- This is the floor on which a display's lifting gear stands; two are needed a year.
- Datum: machine centre, x toward the guide column, z = 0 at the underside.
- Below: steel tubes 25 wide cross at the centre at ±45 degrees to x; another lies across at x = 95, and one at x = 215 to 240. All tops are at z = 0; the plate is welded to all but the last.
- Actuator lugs, 30 long in x, are welded on at y = ±9.5 to ±14.5: 1,200 N up or down.
- Column foot, 62 × 90, centred at x = 95: four M8 screws from above, 42 × 70 apart; moment 132 N m.
- Rod, 20 diameter, at x = −100: one M8 screw from below.
- Junction box, 60 × 70, at x = 200: M4 screws 49 × 59 apart, and an earth screw at x = 182.
- Cable clips: M4 at x = 50 and 140, y = ±42.
- Moving bolt heads come down to z = 14.

One flat plate can carry column, actuator, rod and junction box. It is 8 mm mild steel, which gives the M8 column screws one diameter of thread and stays 6 mm under the moving bolt heads. The column's moment pulls two screws with about 132,000 / (2 × 42) = 1.6 kN each.

The actuator's lugs stand over the crossing tubes, so its 1,200 N goes straight into them and doesn't bend the plate.

The main part runs from x = −120 to 160 and is 100 wide, 5 mm beyond the column foot on each side. A nose 74 wide runs on to x = 232, closes the junction box from below and rests on the last tube. The corners at the rod's end are cut off by 30 mm.

The rod's hole is 9 mm clear; the four M8 and nine M4 holes are drilled and tapped after cutting.

The model, in CadQuery:

```python
"""Bed plate."""

import cadquery as cq

CLEAR = {3: 3.4, 4: 4.5, 5: 5.5, 6: 6.6, 8: 9, 12: 13.5}  # ISO 273, medium
BED_FROM, BED_TO, BED_W, BED_T = -120, 160, 100, 8
BED_NOSE_TO, BED_NOSE_W, BED_CORNER = 232, 74, 30  # its nose carries the junction box and rests on a centre bar
GUIDE_X = 95
GUIDE_FOOT_BOLTS = (42, 70)
GUIDE_ROD_X = -100
CLIP_X, CLIP_Y = (50, 140), 42  # keep the leads of actuator and load pin clear of the sinking tray
CLIP_AT = [(x, y) for y in (CLIP_Y, -CLIP_Y) for x in CLIP_X]
JUNCTION_X = 200
JUNCTION_SCREWS = (49, 59)
CAGE_EARTH_AT, BED_THREAD = (JUNCTION_X - 18, 0), 4


def either(middle, pitch):
    return [middle - pitch / 2, middle + pitch / 2]


def bed_blank():
    upper = [
        (BED_FROM, BED_W / 2 - BED_CORNER),
        (BED_FROM + BED_CORNER, BED_W / 2),
        (BED_TO, BED_W / 2),
        (BED_TO, BED_NOSE_W / 2),
        (BED_NOSE_TO, BED_NOSE_W / 2),
    ]
    lower = [(x, -y) for x, y in reversed(upper)]
    return (
        cq.Workplane("XY")
        .polyline(upper + lower)
        .close()
        .extrude(BED_T)
        .edges("|Z")
        .fillet(4)
        .faces(">Z")
        .workplane(origin=(0, 0, 0))
        .pushPoints([(GUIDE_ROD_X, 0)])
        .hole(CLEAR[8])
    )


def grid(middle, pitch):
    return [(x, y) for x in either(middle[0], pitch[0]) for y in either(middle[1], pitch[1])]


result = (
    bed_blank()
    .faces(">Z")
    .workplane(origin=(0, 0, 0))
    .pushPoints(grid((GUIDE_X, 0), GUIDE_FOOT_BOLTS))
    .hole(8)  # M8
    .faces(">Z")
    .workplane(origin=(0, 0, 0))
    .pushPoints([*CLIP_AT, CAGE_EARTH_AT, *grid((JUNCTION_X, 0), JUNCTION_SCREWS)])
    .hole(BED_THREAD)
)
```
